- Small stop under a sprung slide that carries a screw robot's pick-up nozzle. It sets the nozzle's lowest position.
- Datum: front face of the tool plate y = 0, forward positive; lower end of the rail z = 0; rail middle x = 0.
- Tool plate: 8 mm aluminium, may be tapped; ends at z = −10.
- Guide block: 27 wide, comes to rest with its end face at z = 0, covering y = 3 to 13. The last 6.5 mm at this end is a plastic cap.
- Nozzle slide: 8 mm aluminium, 40 wide, moves at y = 13 to 21 and hangs down to z = −6. The nozzle's bracket hangs lower in front of it, from y = 21.
- Load: two springs, 6 N together at rest and 18 N with the slide raised by 10 mm, and about 0.2 kg of moving parts. It drops back at every screw.
- 300 a year.

The load is small but comes with every screw. The springs give 12 N on average over 10 mm and the weight adds 2 N, about 0.14 J a drop. A solid piece of 6061-T6 takes that without thought, so it is kept as simple as milling allows: a bar with a lip in front, 28 × 20 × 11.3 mm over all.

The lip catches the aluminium nozzle slide by its lower edge, at z = −6. A plain bar right under the rail would catch the guide block instead, by its plastic end cap, which keeps the balls in and is not made to take blows; in time it can crack. So the bar's top lies at z = −0.7, and the block comes to rest 0.7 mm clear of it.

The lip runs over the whole width and reaches out to y = 20, under 7 of the slide's 8 mm and 1 mm short of the nozzle's bracket. The bar's depth of 12 stays 1 mm behind the moving slide. The underside of both is at z = −12, 2 mm below the plate's edge, which makes the lip 6 mm thick. The counterbores run on through the top of the lip, to let the screws in, and leave 17.6 mm of its width for the slide to land on. Above them the bar keeps only 0.8 mm of metal, but nothing presses there.

Two M3 screws at x = ±9 hold it, with heads sunk 5 mm so that nothing stands in the slide's way. That leaves 7 mm of metal under them. The piece has no thread or fit, so it is tumbled and anodised without masking.

The model, in CadQuery:

```python
"""Nozzle stop. The springs hold the nozzle's slide down on its lip.

Here z = 0 is the tool plate's lower edge, the brief's z = -10, and forward is -y.
"""

import cadquery as cq

SIDES = (-1, 1)

CLEARANCE = {3: 3.4, 4: 4.5, 5: 5.5, 6: 6.6}
COUNTERBORE = {3: 6, 4: 8, 5: 10, 6: 11}
NOZZLE_STOP_Z = (-2, 9.3)  # stays clear of the guide block's plastic end cap, which comes down to 10
BAR_DEPTH = 12
LIP_DEPTH, LIP_TOP = 20, 4  # under the nozzle slide's lower edge
SCREW_Z = 5.5

bottom, top = NOZZLE_STOP_Z

result = (
    cq.Workplane("YZ")
    .polyline(
        [
            (0, bottom),
            (0, top),
            (-BAR_DEPTH, top),
            (-BAR_DEPTH, LIP_TOP),
            (-LIP_DEPTH, LIP_TOP),
            (-LIP_DEPTH, bottom),
        ]
    )
    .close()
    .extrude(14, both=True)
    .copyWorkplane(cq.Workplane("XZ", origin=(0, -LIP_DEPTH, SCREW_Z)))
    .pushPoints([(side * 9, 0) for side in SIDES])
    .cboreHole(CLEARANCE[3], COUNTERBORE[3], LIP_DEPTH - 7)  # the counterbores run on through the top of the lip
)
```
